- Holds two probes and three tubes upright above a beaker, on a holder that is raised and lowered by hand.
- It mounts on the left face, x 166, of an upright 8 mm plate with M4 clearance holes at y 86 and 160, z 353. (x right, y rear, z from the bench.)
- Conductivity probe, 16 mm diameter, 55 g, at x 146, y 112: its height must be adjustable and then hold.
- pH electrode, 12 mm diameter, at x 149, y 137: its 15 mm cap must rest at z 357.
- Three soft 4 mm tubes at x 160, y 99, 124 and 149 must not slip when the holder moves.
- A lid with its top at z 308 guides the same probes lower down.
- Room: y 63 to 177; a bracket below reaches z 348.
- Splashes of dilute acids and salts; 50 a year.

Between the bracket at z 348 and the cap's seat at z 357 there is 9 mm. An 8 mm acrylic sheet fits at z 349–357, and its top is the seat. Laser cutting gives the outline and all vertical holes; only one thread is added.

The probe holes are 16.4 and 12.4 mm, free enough to slide. With the lid 41 mm lower as a second guide, the probes stay upright. The tubes' holes are 3.7 mm, so a 4 mm tube is gripped without a clip.

The conductivity probe has no cap to rest on. An M3 screw, tapped into the edge at y 112, presses on it through the 7.8 mm of sheet beside its hole.

For mounting, two T-shaped slots in the right edge take M4 screws and plain nuts, so the fixing puts no thread in the acrylic. The plate is 36 x 90 mm, with 12 mm radii on the free corners, where hands pass.

The model, in CadQuery:

```python
"""Probe guide. x and y are the brief's; z = 0 is the plate's underside, 349 above the bench."""

import cadquery as cq

SHEET = 8
M4_HOLE = 4.5
BASE_R = 12
NUT_WAY = 7.2
SPINE_X = 166
T_SLOT_L, T_NUT_AT, T_NUT_H = 13, 4, 3.4
GUIDE_LEFT = 130
GUIDE_Y = (78, 168)
GUIDE_SCREWS = (86, 160)
PROBE_AT = (146, 112)
PROBE_D = 16
PH_AT = (149, 137)
PH_D = 12
OUTLET_X = 160
OUTLET_Y = (99, 124, 149)
PROBE_PLAY = 0.4
OUTLET_GRIP = 3.7


def t_slot():
    """A slot for an M4 screw that enters a panel's edge along +y, and across it one for its nut."""
    centered = (True, False, False)
    screw = cq.Workplane("XY", origin=(0, -1, 0)).box(M4_HOLE, T_SLOT_L + 1, SHEET, centered=centered)
    nut = cq.Workplane("XY", origin=(0, T_NUT_AT, 0)).box(NUT_WAY, T_NUT_H, SHEET, centered=centered)
    return screw.union(nut)


part = (
    cq.Workplane("XY", origin=(GUIDE_LEFT, GUIDE_Y[0], 0))
    .box(SPINE_X - GUIDE_LEFT, GUIDE_Y[1] - GUIDE_Y[0], SHEET, centered=False)
    .edges("|Z and <X")
    .fillet(BASE_R)
)

for y in GUIDE_SCREWS:
    part = part.cut(t_slot().rotate((0, 0, 0), (0, 0, 1), 90).translate((SPINE_X, y, 0)))

part = (
    part.faces(">Z")
    .workplane(origin=(0, 0, SHEET))
    .pushPoints([PROBE_AT])
    .hole(PROBE_D + PROBE_PLAY)
    .faces(">Z")
    .workplane(origin=(0, 0, SHEET))
    .pushPoints([PH_AT])
    .hole(PH_D + PROBE_PLAY)
    .faces(">Z")
    .workplane(origin=(0, 0, SHEET))
    .pushPoints([(OUTLET_X, y) for y in OUTLET_Y])
    .hole(OUTLET_GRIP)
)

# M3, sets the probe's depth
depth_screw = (
    cq.Workplane("YZ", origin=(GUIDE_LEFT, PROBE_AT[1], SHEET / 2))
    .circle(3 / 2)
    .extrude(PROBE_AT[0] - GUIDE_LEFT)
)

result = part.cut(depth_screw)
```
